This plate closes the underside of a wafer pod and gives the load port its clamping points. Datum: middle of the plate's underside, y rearward, z up, mm.
- Shell: bosses with 4.1 pilots end at z 7.5 at (±34,-100), (±34,-8), (±150,-15), (±110,95). Its floor starts at z 18, with ribs down to z 3.5. The door frame, 390 wide with corners rounded at 24 mm, fills the room above z 1 forward of y -134.5.
- Port clamp, 100 N down: pocket 34 x 38 at (0,0) with a 14 x 30 slot; pocket 34 x 22 at (0,-100) with a 30 x 12 slot; both 9 deep.
- Coupling grooves pass through: 57 x 36, with 16 mm ears 23 either side, pointing radially at (±106.8,-74.3) and (0,110).
- Breathers, 20 mm noses: (±157,-90), (±90,125); the plate backs their shoulders at z 3.
- Info pads: 8 mm holes at (±42,145), (±52,128). Fork pins: 8 mm holes at (±193,-3.5).
- Handles: their plates, x ±186 to ±189 and y -133 to 88, stand from z 21 up.
Washed at 70 °C; must drain. 20,000 a year.

The clamp is the main load. It pulls down on the pocket's roof, which is 3 mm thick. Beside the centre slot a 10 mm strip carries half the force: 50 x 10 / (38 x 3² / 6) = 9 MPa. Four of the eight screw seats stand right beside the two pockets, so the pull goes straight into the shell.

The rest is a 3 mm plate with a raised rim and 2.2 mm ribs, injection moulded in clear PC. Ribs end at z 15 or lower under the shell's floor, and are cut away where the shell's own ribs come down.

Windows clear the coupling grooves by 0.5 mm a side, so the plate never decides how the pod sits on its pins. Those for the breathers leave 0.2 mm round each nose, and the plate's inner face stops their shoulders. Small 4 mm holes drain the cells between the ribs. The foremost two on each side, the horn at the front corner and the narrow cell beside it, are closed off by the rib at y -125, and without holes of their own water would stand about 2 mm deep or more in them. So the horn has a 4 mm hole at (±193,-142). The narrow cell measures only 3.9 mm from front to back, and has a 3 mm hole at (±180.5,-128).

The part in build123d (millimetres):

```python
"""Base."""

from functools import cache
from math import atan2, degrees, radians, tan
from build123d import *

DATUM = -1  # the feet of the load port's pins lie 1 below this plate's underside
PINS, APEX = [(-115, -80), (115, -80), (0, 120)], DATUM + 14.5
FACE_Y, MID = -166, DATUM + 166.5
WALL = 3
RIB = 2.2
DRAFT = 1
PLAY = 0.2
CLEAR_D = 5.3
SINK_D = 11
FRAME_W = 390
FRAME_H = 329
FRAME_R = 24
SEAT_Y = -138.5
MOUTH_X = 178.5
HOLD_SCREWS = [(34, -100), (34, -8)]  # beside the hold-down pockets
SEAT_Z, BASE_SCREWS = 7.5, [(s * x, y) for s in (-1, 1) for x, y in (*HOLD_SCREWS, (150, -15), (110, 95))]
FLOOR_RIB_Z, COLLAR_Z = (3.5, 30), 9.5
PORTS = [(s * x, y) for x, y in ((157, -90), (90, 125)) for s in (-1, 1)]
NOSE_D = 20
GROOVE_L, GROOVE_IN, EAR = 50, 10, 23
BASE_X, BASE_Y, BASE_H, BASE_RIB_H, HORN_X = 201, (-160, -133, 95, 160), 21, 15, 183
HOLD_DOWN_H, HOLD_DOWNS = 12, [(0, 0, 40, 44), (0, -100, 40, 28)]  # centre and front hold-down pockets
CELL_YS = range(-125, 100, 27)
BASE_DRAINS = [(x, y + 13.5) for x in (180.5, 193) for y in CELL_YS[:-1]] + [(180.5, 100), (191, 95), (100, 50), (100, 0), (160, 82), (193, -142)]
FLANGE_Z = 344
HANDLE_X = 186
DOOR = Location(Plane(origin=(0, FACE_Y, MID), x_dir=(1, 0, 0), z_dir=(0, -1, 0)))
GROOVES = [Pos(x, y) * Rot(0, 0, degrees(atan2(y, x))) * Pos(-GROOVE_IN, 0) for x, y in PINS]
EARS = [tuple((groove * Pos(0, s * EAR)).position)[:2] for groove in GROOVES for s in (-1, 1)]
DOWN = Rot(180, 0, 0)


def slope(angle):
    return tan(radians(angle))


def post(d, height, taper=DRAFT):
    """A round boss or core pin, d across at its foot."""
    return Solid.make_cone(d / 2, d / 2 - height * slope(taper), height)


def block(width, length, radius, height, taper=DRAFT):
    """A drafted block with round corners, width by length at its foot."""
    with BuildPart() as part:
        with BuildSketch():
            RectangleRounded(width, length, radius) if radius else Rectangle(width, length)
        extrude(amount=height)
        draft(part.faces().sort_by(Axis.Z)[1:-1], Plane.XY, taper)
    return part.part


def rib(start, end, height, thick=RIB):
    """A drafted rib from start to end."""
    run = Vector(end) - Vector(start)
    return Pos(Vector(start) + run / 2) * Rot(0, 0, degrees(atan2(run.Y, run.X))) * block(run.length + thick, thick, 0, height)


def floor_ribs(gap=0):
    """The ribs under the shell's floor, for which this plate is cut away with a gap. A pair runs through the bosses of each coupling groove to the hold-downs."""
    low, high = FLOOR_RIB_Z
    # Start, boss and end of the ribs on either side of a front groove
    inner, outer = [[tuple((GROOVES[1] * Pos(along, s * EAR)).position)[:2] for along in (start, 0, 72)] for s, start in ((-1, -86), (1, -118))]
    runs = [((EAR, SEAT_Y + WALL), (EAR, 154)), inner[::2], outer[:2], (outer[1], (160, outer[1][1])), (inner[1], (inner[1][0], SEAT_Y + WALL)),
            ((-EAR, inner[0][1]), inner[0]), ((-EAR, 26), (EAR, 26)), *[((EAR, y), (x, y)) for x, y in HOLD_SCREWS]]
    with BuildPart() as ribs:
        with Locations(Pos(0, 0, high) * Rot(0, 180, 0)):
            add([rib(a, b, high - low + gap, WALL + 0.3 + 2 * gap) for a, b in runs])
        mirror(about=Plane.YZ)
        add([Pos(x, y) * post(SINK_D + 8 - 2 * gap, COLLAR_Z + 0.5) for x, y in EARS + BASE_SCREWS], mode=Mode.SUBTRACT)
    return ribs.part


@cache
def make_base():
    horn, front, corner, rear = BASE_Y
    half = [(HORN_X, front), (HORN_X, horn), (BASE_X, horn), (BASE_X, corner), (BASE_X - 70, rear)]
    with BuildPart() as base:
        with BuildSketch() as outline:
            Polygon(*half, *[(-x, y) for x, y in half[::-1]], align=None)
            fillet(outline.vertices().filter_by(lambda v: abs(v.X) > HORN_X or v.Y > 0), 5)
        extrude(amount=BASE_H, taper=DRAFT)
        with BuildSketch(Plane.XY.offset(WALL)):
            add(offset(outline.sketch, -WALL, kind=Kind.INTERSECTION, mode=Mode.PRIVATE))
        extrude(amount=BASE_H, taper=-DRAFT, mode=Mode.SUBTRACT)
        with Locations((0, 0, 1)):
            for s in (-1, 1):
                add([rib((s * 174, y), (s * (BASE_X - 2.5), y), BASE_H - 1.5) for y in CELL_YS])
                add([rib((s * HANDLE_X + s, front + 2.5), (s * HANDLE_X + s, corner + 8), BASE_H - 1), rib((s * 174, front + 2.5), (s * 174, corner + 20), BASE_H - 2),
                     rib((s * 66, -8), (s * 66, rear - 2.5), BASE_RIB_H - 2)])
                add([rib((s * x, y), (s * 174, y), BASE_RIB_H - 2) for x, y in ((104, -36), (EAR + 5, 30), (EAR + 5, 70))])
        add(floor_ribs(FLOOR_RIB_Z[0] - WALL), mode=Mode.SUBTRACT)
        with Locations((0, 0, BASE_RIB_H)):  # room for the shell's floor and for the door frame
            add(block(2 * MOUTH_X, 2 * FLANGE_Z, 0, BASE_H, -DRAFT), mode=Mode.SUBTRACT)
        with Locations(DOOR * DOWN):
            add(block(FRAME_W + 2, FRAME_H + 2, FRAME_R + 1, front - FACE_Y - 1, 0.1), mode=Mode.SUBTRACT)
        for x, y, width, length in HOLD_DOWNS:
            with Locations((x, y)):
                add(block(width, length, 6, HOLD_DOWN_H))
                add(block(width - 2 * WALL, length - 2 * WALL, 3, HOLD_DOWN_H - WALL), mode=Mode.SUBTRACT)
                Box(*((14, length - 14) if length > width else (width - 10, 12)), 2 * HOLD_DOWN_H, mode=Mode.SUBTRACT)  # a slot for the clamp's T head
        with Locations(*BASE_SCREWS):
            add(post(SINK_D + 6, SEAT_Z))
            add(post(SINK_D, SEAT_Z - WALL), mode=Mode.SUBTRACT)
            Cylinder(CLEAR_D / 2, 2 * SEAT_Z, mode=Mode.SUBTRACT)
        with BuildSketch():
            with Locations(*GROOVES):  # windows for the coupling grooves
                RectangleRounded(GROOVE_L + 8, 2 * APEX + 10, 1)
                SlotCenterToCenter(2 * EAR, SINK_D + 6, rotation=90)
            with Locations(*PORTS):
                Circle(NOSE_D / 2 + PLAY)
            with Locations(*[(s * x, y) for s in (-1, 1) for x, y in ((42, 145), (52, 128), (193, -3.5))]):  # info pads and fork pins
                Circle(4)
            with Locations(*[(s * x, y) for s in (-1, 1) for x, y in BASE_DRAINS]):
                Circle(2)
            with Locations((-180.5, -128), (180.5, -128)):  # smaller drains for the narrow cells beside the horns
                Circle(1.5)
        extrude(amount=WALL, mode=Mode.SUBTRACT)
    return base.part


result = make_base()
```
